A lift's ram, an aluminium tube with 10 mm walls, needs something on its side that runs between two fixed buffers and ends the travel both ways. The buffers face each other, one above and one below, with 510 mm between their faces; the travel is to be 280 mm. They are 20 mm across. Their common axis stands 11 mm off the ram's side face and 17 mm in front of the ram's front edge, so your part has to reach forward past that edge. If the drive runs on at its peak, a buffer presses with 4,300 N. The ram's weight counts, and the part should come off for repair. 400 a year.

Two buffers 510 mm apart and 280 mm of travel leave 230 mm, so one bar of that length serves both ends and its two edges set the stroke. Separate blocks for top and bottom would each need setting.

The bar is 72 mm wide. It reaches 29 mm past the ram's front edge, which covers the buffers, and the other 43 mm lie on the ram. At 20 mm thick it meets all but the last millimetre of their width. I cut it by laser from 6061-T6, as it travels with the load.

Four counterbored M6 screws stand in a row, 60 mm apart, on the part that lies on the ram. The force acts 45 mm in front of that row. It puts 4,300 / 4 = 1,075 N on each screw along the ram, and the twist adds about 970 N across it at the end screws: some 1,450 N together. The long row is what keeps that twist small.

The part in OpenSCAD (millimetres):

```openscad
// Stop bar.
//
// Runs with the ram between the two buffers.
//
// Drawn lying flat: z = 0 lies on the ram's side face, y runs along the ram,
// and -x points forward, with the ram's front edge at x = -7.

$fn = 96;
eps = 0.01;

// M6 cap screws
CLEAR = 6.6;  // ISO 273, medium
COUNTERBORE = 11;  // DIN 974
SUNK = 6 + 1;

LIFT_STROKE = 280;
LIFT_STOP_Z = [-248, 312];
LIFT_STOP_SIZE = [58, 20, 30];
LIFT_BUFFER_L = 15;
STOP_BAR_L = LIFT_STOP_Z[1] - LIFT_STOP_Z[0] - LIFT_STOP_SIZE[1] - 2 * LIFT_BUFFER_L - LIFT_STROKE;
STOP_BAR_SIZE = [72, STOP_BAR_L, 20];
STOP_BAR_HOLES = [for (y = [-90 : 60 : 90]) [21, y]];

// A plate about the origin, standing on z = 0.
module blank(size, r) {
    linear_extrude(size[2])
        offset(r) offset(delta = -r)
            square([size[0], size[1]], center = true);
}

// A hole down from z = 0.
module drilled(d, depth) {
    translate([0, 0, -depth])
        cylinder(d = d, h = depth + eps);
}

// For a cap screw whose head lies 1 below the face.
module counterbored(thickness) {
    drilled(CLEAR, thickness + eps);
    drilled(COUNTERBORE, SUNK);
}

module stop_bar() {
    difference() {
        blank(STOP_BAR_SIZE, 2);
        for (p = STOP_BAR_HOLES)
            translate([p[0], p[1], STOP_BAR_SIZE[2]])
                counterbored(STOP_BAR_SIZE[2]);
    }
}

stop_bar();
```
